While a robot carries a filled bag on its fork, this plate presses on the bag from above and steadies it.

Datum: middle of its top face, x along the bag. Two guided air cylinders hold it by their yokes, each 44 × 114 mm and centred at x = ±96, with M8 threads at y = ±20. Together they press with 820 N over a 100 mm stroke.

When the plate is raised, the jaw levers at x = ±164 to 176 swing past 9 mm above its top face. The rod clevises on them, with their pins, take up x = ±149 to 190 and pass at 8 mm. The arms of the jaws, at x = ±75, come no nearer than y = ±175. Below there is only the bag, of paper or film, up to 350 mm wide. Screw heads and edges must not tear it.

The dust may be salty or abrasive, and the gripper is hosed down. Weight counts against the payload. 500 a year.

The plate rubs on bags all day, and paint would wear off and let salt in. So it is bare stainless steel 304, laser-cut from 3 mm sheet and bent.

The flat is 420 × 220 mm, and 208 mm wide at the ends beyond the lips, enough to spread the force. Beyond the yokes it overhangs by 92 mm. With the 820 N spread evenly, the sheet sees about 25 MPa there, so 3 mm is enough.

Both long edges are bent up by 30° on a 4 mm radius, with 40 mm lips. There the bag meets a round bend and not a cut edge, and the lips stiffen the plate lengthwise. The ends stay flat, so their edges must be deburred. With the lips it is 296 mm wide, clear of the jaws' arms.

The lips are only 290 mm long and end at x = ±145. They rise about 20 mm above the top face, so full-length lips would hit the levers that pass at 9 mm. The clevis pins pass only 4 mm beyond the lips' ends, so the lips can't be made longer. Four button-head M8 screws hold the plate, because their low round heads face the bag.

The part in FreeCAD (millimetres):

```python
"""Press plate. The origin is the middle of its underside, z up; the brief's datum, the top face, is at z = 3."""

import math
import FreeCAD as App
import Part
from FreeCAD import Vector

M8_CLEAR = 9
PRESS_X = 96
PRESS_PITCH = 80
PAD, PAD_T, PAD_LIP, PAD_ANGLE, PAD_BEND = (420, 220), 3, (290, 40), 30, 4
SIDES = [0, 180]
PAD_SCREWS = [(x, y) for x in (-PRESS_X, PRESS_X) for y in (-PRESS_PITCH / 4, PRESS_PITCH / 4)]

half, lip = PAD_LIP[0] / 2, PAD_LIP[1]
edge = PAD[1] / 2 - 2 * PAD_T  # the flat's long edges, beside the lips


def bend_point(radius, angle, along=0):
    """A point of the lip's section: round the bend by angle, then straight on."""
    a = math.radians(angle)
    return Vector(
        -half,
        PAD[1] / 2 + radius * math.sin(a) + along * math.cos(a),
        PAD_T + PAD_BEND - radius * math.cos(a) + along * math.sin(a),
    )


def lip_solid():
    """The tab, bend and lip on the +y side; the lips stop short of the jaws' levers."""
    inner, outer = PAD_BEND, PAD_BEND + PAD_T
    under = Part.makePolygon([Vector(-half, edge, PAD_T), Vector(-half, edge, 0), bend_point(outer, 0)])
    outer_arc = Part.Arc(bend_point(outer, 0), bend_point(outer, PAD_ANGLE / 2), bend_point(outer, PAD_ANGLE))
    end = Part.makePolygon([
        bend_point(outer, PAD_ANGLE),
        bend_point(outer, PAD_ANGLE, lip),
        bend_point(inner, PAD_ANGLE, lip),
        bend_point(inner, PAD_ANGLE),
    ])
    inner_arc = Part.Arc(bend_point(inner, PAD_ANGLE), bend_point(inner, PAD_ANGLE / 2), bend_point(inner, 0))
    top = Part.LineSegment(bend_point(inner, 0), Vector(-half, edge, PAD_T))
    section = Part.Wire(under.Edges + [outer_arc.toShape()] + end.Edges + [inner_arc.toShape(), top.toShape()])
    return Part.Face(section).extrude(Vector(2 * half, 0, 0))


# The flat
pad = Part.makeBox(PAD[0], 2 * edge, PAD_T, Vector(-PAD[0] / 2, -edge, 0))
pad = pad.makeFillet(6, [e for e in pad.Edges if e.BoundBox.ZLength > PAD_T / 2])

# The lips
tab = lip_solid()
pad = pad.multiFuse([tab.rotated(Vector(0, 0, 0), Vector(0, 0, 1), side) for side in SIDES]).removeSplitter()

# The screw holes
for x, y in PAD_SCREWS:
    pad = pad.cut(Part.makeCylinder(M8_CLEAR / 2, PAD_T + 2, Vector(x, y, -1)))

result = pad
Part.show(result)
```
